The rear pad of a thigh cuff spreads the pull of two straps over the back of a hiker's thigh, just above the knee. This part is its cushion.

- Thighs measure 410 to 650 mm round.
- The straps are 30 mm webbing, sewn to a fabric cover 1.5 mm thick that will be bonded to the cushion's outer side, with the straps' last 23 mm, 1.2 mm thick, between the two. They meet the pad 125 mm apart and lean in by 12 degrees.
- Together they pull forward with up to 64 N at each step, for hours.
- It is worn over trousers, in rain and sweat, and must not soak up water.
- Edges must not dig in when the wearer sits or kneels.
- Each product has two, which makes 4,000 a year.

The pull comes in at two narrow straps and has to leave over a wide area. I make the cushion 88 mm high, nearly three times the webbing's width, and wrap it round the back of the thigh. Seen from behind it covers about 114 x 88 mm, so 64 N is some 6.4 kPa on average.

It is foam 6 mm thick, closed-cell so that it doesn't soak. The blank, about 166 mm long, is cut flat on a steel-rule die and then formed warm. Forming gives it a short flat in the middle and a curve on each side, with a radius of 44.5 mm toward the leg. That is tighter than any of the thighs, whose 410 to 650 mm round make a radius of 65 to 103 mm. So until the straps are tight the cushion touches only at its ends, and its middle stands 7 to 24 mm off a round thigh. The straps then open it until it lies on the leg, which takes a newton or two at each end with foam of about 1 MPa. Opened, it covers more than 114 mm of width, so the average pressure only falls. The last 6 mm at each end run straight, in line with the 12 degree lean of the straps. Corners of 20 mm radius keep the ends from digging in.

The part in CadQuery (millimetres):

```python
"""Thigh pad foam."""

from math import cos, radians, sin
import cadquery as cq

HIP_Z = 375
CUFF_X, CUFF_Y, CUFF_DROP, CUFF_LEAN = -79, 84, 338, 6.5
SHELL_T = 1.5
FOAM_T = 6
CUFF_FACE = 12.7
CUFF_T = 2.8
CUFF_FLAT = 8
CUFF_R = 58
CUFF_TURN = 42
STRAP_T = 1.2
STRAP_Z = -4.5
STRAP_TOE = 12
LOOP_TO = 29
LOOP_R = 1.6
CLIP_L = 18
CLIP_HEADING = 8
STRAP_L = 52
PAD_X = 28
PAD_R = 52
PAD_END = 6
PAD_H = 88
PAD_CORNER = 20


def polar(r, angle, centre=(0, 0)):
    return centre[0] + r * cos(radians(angle)), centre[1] + r * sin(radians(angle))


# The strap's end sets the length of the pad's flat
CUFF = cq.Location((CUFF_X, CUFF_Y, HIP_Z - CUFF_DROP), (0, -CUFF_LEAN, 0))
SHELL_END = polar(CUFF_R - CUFF_T / 2, 180 - CUFF_TURN, (CUFF_FACE + CUFF_R, CUFF_FLAT))
SHELL_HEADING = 90 - CUFF_TURN
FIRST_BAR = polar(LOOP_TO, SHELL_HEADING, SHELL_END)
STRAP_AT = cq.Location((*polar(CLIP_L, CLIP_HEADING, FIRST_BAR), STRAP_Z), (0, 0, 180 - STRAP_TOE))
STRAP_END = (CUFF * STRAP_AT * cq.Location((-STRAP_L + PAD_END / 2, -LOOP_R - STRAP_T, 0))).toTuple()[0]
PAD_FLAT = STRAP_END[1] - CUFF_Y - (PAD_R - SHELL_T - (STRAP_END[0] - PAD_X) * sin(radians(STRAP_TOE))) / cos(radians(STRAP_TOE))

PAD_TURN = 90 - STRAP_TOE
OUTER_R = PAD_R - SHELL_T
INNER_R = OUTER_R - FOAM_T
centre = (0, PAD_FLAT)
outer_end = polar(OUTER_R, PAD_TURN, centre)
inner_end = polar(INNER_R, PAD_TURN, centre)

# Half of the pad, from the x axis to its +y end
half = (
    cq.Workplane("XY")
    .moveTo(INNER_R, 0)
    .lineTo(OUTER_R, 0)
    .lineTo(OUTER_R, PAD_FLAT)
    .threePointArc(polar(OUTER_R, PAD_TURN / 2, centre), outer_end)
    .lineTo(*polar(PAD_END, PAD_TURN + 90, outer_end))
    .lineTo(*polar(PAD_END, PAD_TURN + 90, inner_end))
    .lineTo(*inner_end)
    .threePointArc(polar(INNER_R, PAD_TURN / 2, centre), (INNER_R, PAD_FLAT))
    .close()
    .extrude(PAD_H / 2, both=True)
)

# Waste outside the rounded corners of the end
rounded = (
    cq.Workplane("XY")
    .box(4 * PAD_CORNER, 40, PAD_H)
    .edges("|Y")
    .fillet(PAD_CORNER)
    .translate((2 * PAD_CORNER, 0, 0))
)
waste = (
    cq.Workplane("XY")
    .box(PAD_CORNER + 2, 30, PAD_H + 2)
    .translate((PAD_CORNER / 2 - 1, 0, 0))
    .cut(rounded)
)
pad_tip = polar(PAD_END, PAD_TURN + 90, polar(PAD_R, PAD_TURN, centre))
half = half.cut(waste.rotate((0, 0, 0), (0, 0, 1), -STRAP_TOE).translate((*pad_tip, 0)))

result = half.union(half.mirror("XZ"))
```
